A cast cover closes the belt drive at the back of a robot's elbow. Its joint has to keep welding dust out and grease in.

All sizes are from the centre of the large reducer, with angles anticlockwise from the right:

- The cover's rim follows a round of 86 mm radius there and one of 52 mm radius 138.5 mm below, joined by tangents.
- The rim is 4.5 mm wide and swells to 12.5 mm bosses at eight M5 screws.
- Six screws are 80.5 mm out, at −15, 25, 68, 112, 155 and 195°. Two are 44 mm from the lower centre, at 230 and 310°.
- The reducer's flange, 74 mm in radius, stands through the joint. To make room for it, the cover is cut away to a radius of 75.5 mm, which takes the inner edge off the six upper bosses.
- Tightened, the faces are 0.8 mm apart.
- IP54, air at 45 °C, 600 a year.

NBR stands the grease and the warm air. A 1 mm sheet closed to 0.8 mm is squeezed by a fifth, which takes up small faults in two machined faces.

The outline matches the cover's. The band is 5 mm wide, 0.5 mm more than the rim, so the rim stays fully on rubber between the screws.

At the screws the band alone would leave holes open to the inside. Each screw therefore gets a round island of 6 mm radius. That puts 3.25 mm of rubber round the inner side of the 5.5 mm hole and still clears the reducer's flange: 80.5 − 6 − 74 = 0.5 mm. At the six upper screws the cut-back bosses press only 80.5 − 2.75 − 75.5 = 2.25 mm of that rubber, which still closes the ring round each hole, right beside the screw. Roots of 1 mm radius, where islands join the band, keep the rubber from tearing there.

The gasket is one flat piece, so a simple steel-rule die cuts outline, window and holes in one stroke.

The model, in CadQuery:

```python
"""Rear cover gasket."""

import math
import cadquery as cq


def polar(r, degrees, centre=(0, 0)):
    return centre[0] + r * math.cos(math.radians(degrees)), centre[1] + r * math.sin(math.radians(degrees))


def belt_centres(length, small, large):
    """Centre distance of a stock belt on two pulleys."""
    b = length - BELT_PITCH * (small + large) / 2
    return (b + math.sqrt(b * b - 2 * (BELT_PITCH * (large - small) / math.pi) ** 2)) / 4


GASKET = 1
CLEARANCE = {3: 3.4, 4: 4.5, 5: 5.5, 6: 6.6, 8: 9, 10: 11, 12: 13.5, 14: 15.5}  # ISO 273, medium
BELT_PITCH = 5
J4_TEETH = (39, 50)
J4_BELT = 500
ELBOW_R = 86
EAR_R = 52
J4_CENTRES = belt_centres(J4_BELT, *J4_TEETH)
J4_MOTOR_AT = (0, -J4_CENTRES)
REAR_SCREWS = [polar(80.5, a) for a in (-15, 25, 68, 112, 155, 195)] + [polar(44, a, J4_MOTOR_AT) for a in (230, 310)]


def teardrop(a, ra, b, rb):
    """Two circles and their outer tangents."""
    way = math.degrees(math.atan2(b[1] - a[1], b[0] - a[0]))
    half = math.degrees(math.acos((ra - rb) / math.dist(a, b)))
    back, nose = [polar(ra, way + t, a) for t in (half, 180, -half)], [polar(rb, way + t, b) for t in (-half, 0, half)]
    return (
        cq.Workplane("XY")
        .moveTo(*back[0])
        .threePointArc(back[1], back[2])
        .lineTo(*nose[0])
        .threePointArc(nose[1], nose[2])
        .close()
    )


def belt_case(inset=0):
    return teardrop((0, 0), ELBOW_R - inset, J4_MOTOR_AT, EAR_R - inset)


outside = belt_case()
inside = belt_case(5)
inside_wire = inside.val()
screws = REAR_SCREWS
screw = 5
boss = 6


def boss_corner(edge):
    """Whether an upright edge is where a screw boss meets the inside wall."""
    c = edge.Center()
    on_boss = any(abs(math.dist((c.x, c.y), p) - boss) < 1e-3 for p in screws)
    return on_boss and inside_wire.distance(edge) < 1e-3


window = (
    inside.extrude(GASKET)
    .cut(cq.Workplane("XY").pushPoints(screws).circle(boss).extrude(GASKET))
    .edges("|Z")
    .filter(boss_corner)
    .fillet(1)
)

result = (
    outside.extrude(GASKET)
    .faces(">Z")
    .workplane(origin=(0, 0, 0))
    .pushPoints(screws)
    .hole(CLEARANCE[screw])
    .cut(window)
)
```
